Under a vertical roasting spit, this floor catches fat and scraps and leads them forward into a pan. From the spit's axis, with y to the rear, it lies on a gasket over a sill whose opening runs from x = −281 to 291 and y = −56 to 652, and the sill falls 0.5° forward; screws go into the sill at (±160, 661), (−290, −65) and (300, −65), a 68 mm seal collar is welded in at the axis, and the pan's rear wall stands at y = −65. The room is x = −303 to 313 and y up to 673, a sliding carriage passes 13 mm above the left edge, the surface is hot and washed daily, and 60 are needed a year.

Fat must run one way only. I make a tray of 1.5 mm 304 with 8 mm rims at the left, right and rear, and none at the front. The rims pass under the carriage with 5 mm to spare. The sill's half degree gives a fall of 6.7 mm over the deck's 764 mm.

The front edge lies at y = −92, 27 mm beyond the pan's rear wall, and turns down 33 mm, so fat drips off inside the pan and doesn't creep back under the sheet. The tray is 612 mm wide, which leaves 2 mm at each side.

It is laser-cut and folded from sheet, and the two rear corners are welded shut. The collar's hole is 68.1 mm, close enough to weld. Four 4.5 mm holes take the screws, all outside the sill's opening, where the gasket lies.

The part in FreeCAD (millimetres):

```python
"""Deck."""

import math
import FreeCAD as App
import Part
from FreeCAD import Vector

CLEAR = {3: 3.4, 4: 4.5, 5: 5.5, 6: 6.6, 8: 9, 10: 10.5, 12: 13.5}  # clearance holes
BASE_REAR = 675
DECK_T = 1.5
DECK_RIM = 8
DECK_LIP = 33
DECK_LEFT, DECK_RIGHT, DECK_FRONT = -301, 311, -92
SILL_WINDOW = (-281, 291, -56, 652)
DECK_SCREWS = [(x, SILL_WINDOW[3] + 9) for x in (-160, 160)] + [(x, SILL_WINDOW[2] - 9) for x in (SILL_WINDOW[0] - 9, SILL_WINDOW[1] + 9)]  # through the gasket


def outline(*corners):
    """A closed face through corners (point, radius)."""
    points, ends = [c[0] for c in corners], []
    for k, (here, radius) in enumerate(corners):
        if not radius:
            ends.append([here])
            continue
        back = (points[k - 1] - here).normalize()
        on = (points[(k + 1) % len(points)] - here).normalize()
        half = back.getAngle(on) / 2
        reach, bulge = radius / math.tan(half), radius / math.sin(half) - radius
        ends.append([here + back * reach, here + (back + on).normalize() * bulge, here + on * reach])
    edges = []
    for this, following in zip(ends, ends[1:] + ends[:1]):
        if len(this) == 3:
            edges.append(Part.Arc(*this).toShape())
        if (following[0] - this[-1]).Length > 1e-6:
            edges.append(Part.LineSegment(this[-1], following[0]).toShape())
    return Part.Face(Part.Wire(edges))


def bend_radius(t):
    return t if t < 3 else t + 1


def folded(t, normal, *path):
    """The section of a sheet that lies to the left of the path, seen against the normal, with a bend at each corner."""
    near, far, r = [], [], bend_radius(t)
    ways = [(b - a).normalize() for a, b in zip(path, path[1:])]
    for k, point in enumerate(path):
        before, after = ways[max(k - 1, 0)], ways[min(k, len(ways) - 1)]
        turn = before.cross(after).dot(normal)
        other = point + normal.cross(before + after) * (t / (1 + before.dot(after)))
        radii = (0, 0) if abs(turn) < 1e-9 else (r + t, r) if turn > 0 else (r, r + t)
        near.append((point, radii[0]))
        far.append((other, radii[1]))
    return outline(*near, *far[::-1])


def holes(d, places):
    """Cutters through the sheet of the deck."""
    return [Part.makeCylinder(d / 2, DECK_T, Vector(x, y, -DECK_T)) for x, y in places]


bend, rear = 2 * DECK_T, BASE_REAR - 3
left, width = DECK_LEFT + bend, DECK_RIGHT - DECK_LEFT - 2 * bend
front, back = DECK_FRONT + bend + 2, rear - bend
along_x, along_y = Vector(1, 0, 0), Vector(0, -1, 0)

rear_fold = folded(
    DECK_T, along_x,
    Vector(left, 0, -DECK_T), Vector(left, rear, -DECK_T), Vector(left, rear, DECK_RIM),
).extrude(along_x * width)
front_fold = folded(
    DECK_T, along_x,
    Vector(left, 0, 0), Vector(left, DECK_FRONT, 0), Vector(left, DECK_FRONT, -DECK_LIP),
).extrude(along_x * width)
side_folds = folded(
    DECK_T, along_y,
    Vector(DECK_LEFT, back, DECK_RIM), Vector(DECK_LEFT, back, -DECK_T),
    Vector(DECK_RIGHT, back, -DECK_T), Vector(DECK_RIGHT, back, DECK_RIM),
).extrude(along_y * (back - front))

part = rear_fold.multiFuse([front_fold, side_folds]).removeSplitter()
part = part.cut(holes(68.1, [(0, 0)]) + holes(CLEAR[4], DECK_SCREWS))

result = part
Part.show(result)
```
